Design the body of a robot's wheel, which joins the tyre, the motor's magnets and the outer bearing. Distances run outward from the hull's face. The tyre covers 15 to 85, has a 144 mm bore and an inner ridge 9.6 mm wide and 2 mm high at 50. The magnet ring is 123.9 mm across and sits from 39.5 to 67.5; the 12 × 28 × 8 bearing sits from 75 to 83, round an axle that ends at 82.5. A brake hub bolts against a face at 74 with three M3 screws on a 40 mm circle. The inner side is closed at 21 by a cover with a 123.94 mm spigot, a 124 × 1.5 O-ring and six M4 screws on a 135 mm circle. A 12 mm guide rod passes out along the axis during assembly. The wheel carries 1.1 kN and 13 N m, outdoors, and must shed motor heat; nothing may stand out beyond 110. Make 240 a year.

Magnets, bearing and cover all have to run true to one another, so I turn this as one cup from 6061 bar. The aluminium also carries heat outward. A casting tool would be hard to pay back with 240 a year.

The magnet ring slides into a 124 mm bore and stops on a step at 67.5. The bearing is pressed into a 27.98 mm seat in the 6 mm end wall, backed by a hub that reaches 87.

The outside is 144 mm across, with three grooves that leave 2 mm of wall over the motor. The middle one takes the tyre's ridge, and the other two save weight. The first rib, from 21 to 33.5, stays full because the cover's M4 threads need it.

Six pockets 3.5 mm deep lighten the outer face and leave 7 mm spokes. A 14 mm hole in the hub lets the guide rod through, and its 16 mm seat takes a sealing disc afterwards.

The part in CadQuery (millimetres):

```python
"""Wheel shell."""

import math
import cadquery as cq

ROTOR_Z = (39.5, 67.5)
FLANGE_SCREW_R = 20
FLANGE_THREAD = 6
BEARING, BEARING_Z, BEARING_SEAT = (12, 28, 8), 75, 27.98  # 6001-2RS C3 in an N7 seat
SHELL_R, SHELL_IN, SHELL_Z, SHELL_FLOOR, SHELL_STOP, SHELL_HUB = 72, 62, (21, 80), 74, 60.5, (25, 87)
SHELL_GROOVES, SHELL_ROOT = ((33.5, 42.5), (45, 55), (57.5, 74)), 64
SHELL_RELIEF = (11, 83.6)  # clears the inner ring and the axle's end
MANDREL_HOLE, HUB_PLUG = 14, (16, 1.5)
SHELL_ORING = (64, 1.15)  # for O-ring 124 x 1.5
SPOKES, SPOKE_W, POCKET_R, POCKET_DEPTH, POCKET_CORNER = 6, 7, (26, 68), 3.5, 5.5
COVER_SCREWS = 6
COVER_SCREW_R = 67.5
COVER_THREAD = 8.5
PITCH = {3: 0.5, 4: 0.7, 5: 0.8, 6: 1, 8: 1.25}


def polar(r, angle):
    return r * math.cos(math.radians(angle)), r * math.sin(math.radians(angle))


COVER_HOLES = [polar(COVER_SCREW_R, 360 * k / COVER_SCREWS) for k in range(COVER_SCREWS)]
FLANGE_HOLES = [polar(FLANGE_SCREW_R, 30 + 120 * k) for k in range(3)]


def turned(*points):
    """A round piece from its half section (radius, z)."""
    return cq.Workplane("XZ").polyline(points).close().revolve(360, (0, 0, 0), (0, 1, 0))


def tapped(d, depth, points, z):
    """Blind tapped holes that run along +z, with three pitches of core hole beyond the thread."""
    core, end = (d - PITCH[d]) / 2, depth + 3 * PITCH[d]
    holes = cq.Workplane("XY", origin=(0, 0, z)).pushPoints(points)
    return holes.circle(d / 2).extrude(depth).union(holes.circle(core).extrude(end))


SHELL_OUTSIDE = [(SHELL_R - 0.5, SHELL_Z[0]), (SHELL_R, SHELL_Z[0] + 1), (SHELL_R, SHELL_Z[1] - 0.5), (SHELL_R - 0.5, SHELL_Z[1]),
                 (SHELL_HUB[0], SHELL_Z[1]), (SHELL_HUB[0], SHELL_HUB[1] - 2), (SHELL_HUB[0] - 2, SHELL_HUB[1])]
ORING_END = SHELL_Z[0] + SHELL_ORING[1]
BEARING_END = BEARING_Z + BEARING[2]
SHELL_INSIDE = [(SHELL_ORING[0], SHELL_Z[0]), (SHELL_ORING[0], ORING_END), (SHELL_IN + 0.3, ORING_END), (SHELL_IN, ORING_END + 0.3),
                (SHELL_IN, ROTOR_Z[1]), (SHELL_STOP, ROTOR_Z[1]), (SHELL_STOP, SHELL_FLOOR), (BEARING_SEAT / 2 + 0.3, SHELL_FLOOR),
                (BEARING_SEAT / 2, SHELL_FLOOR + 0.3), (BEARING_SEAT / 2, BEARING_END), (SHELL_RELIEF[0], BEARING_END)]


def spoke_pocket():
    """A pocket about +x between two radii and two straight webs."""
    inner, outer = POCKET_R
    a_in, a_out = (180 / SPOKES - math.degrees(math.asin(SPOKE_W / 2 / r)) for r in POCKET_R)
    return (
        cq.Workplane("XY", origin=(0, 0, SHELL_Z[1]))
        .moveTo(*polar(inner, -a_in))
        .lineTo(*polar(outer, -a_out))
        .threePointArc((outer, 0), polar(outer, a_out))
        .lineTo(*polar(inner, a_in))
        .threePointArc((inner, 0), polar(inner, -a_in))
        .close()
        .extrude(-POCKET_DEPTH)
        .edges("|Z")
        .fillet(POCKET_CORNER)
    )


shell = (
    turned(*SHELL_OUTSIDE, (0, SHELL_HUB[1]), (0, SHELL_RELIEF[1]), SHELL_RELIEF, *SHELL_INSIDE[::-1])
    .faces(">Z")
    .workplane(origin=(0, 0, 0))
    .cboreHole(MANDREL_HOLE, HUB_PLUG[0], HUB_PLUG[1])
)
for z0, z1 in SHELL_GROOVES:
    shell = shell.cut(turned((SHELL_ROOT, z0), (SHELL_R + 1, z0), (SHELL_R + 1, z1), (SHELL_ROOT, z1)))
pocket = spoke_pocket()
for k in range(SPOKES):
    shell = shell.cut(pocket.rotate((0, 0, 0), (0, 0, 1), 360 * k / SPOKES))
shell = shell.cut(tapped(4, COVER_THREAD, COVER_HOLES, SHELL_Z[0]))
shell = shell.cut(tapped(3, FLANGE_THREAD, FLANGE_HOLES, SHELL_FLOOR))

result = shell
```
